Where a control box's swinging arm leaves its post, the joint takes every knock and lean. It needs a brace in the corner underneath.

- Post: vertical round bar, 48 mm thick.
- Arm: horizontal steel tube, 33.7 mm outside with a 4 mm wall. Its axis is 115 mm above the post's lower shoulder. It is already joined to the post by a seam all round.
- Load: 280 N downward on the arm, 1,020 mm from the post's axis.
- A cable runs inside the tube, so the tube must not be pierced.
- Below the arm, 98 mm of the post's height is free.
- Wet surroundings, with no pockets for slurry.
- One for each of 20 machines a year.

A flat corner plate in the plane of the load does this with two welds and leaves the tube whole. It is cut by laser from 6 mm S235, thick enough for a fillet weld on both sides and narrow enough to sit on the tube's round underside.

It runs 100 mm along the arm and 60 mm down the post, within the 98 mm that is free. The bending moment where the arm meets the post is 280 N × 996 mm = 279 N m. At the plate's outer end it has dropped to 251 N m, and there the bare tube carries it at about 100 MPa. The seam round the tube is no longer alone at the most loaded place.

The inner corner is snipped by 8 mm, so the plate clears that seam. Both tips end in 8 mm blunt edges, which a weld can run round without burning them away.

The model, in CadQuery:

```python
"""Arm gusset."""

import cadquery as cq

along = 100
down = 60
thickness = 6

result = (
    cq.Workplane("XY")
    .polyline([(0, -8), (0, -down), (8, -down), (along, -8), (along, 0), (8, 0)])
    .close()
    .extrude(thickness)
)
```
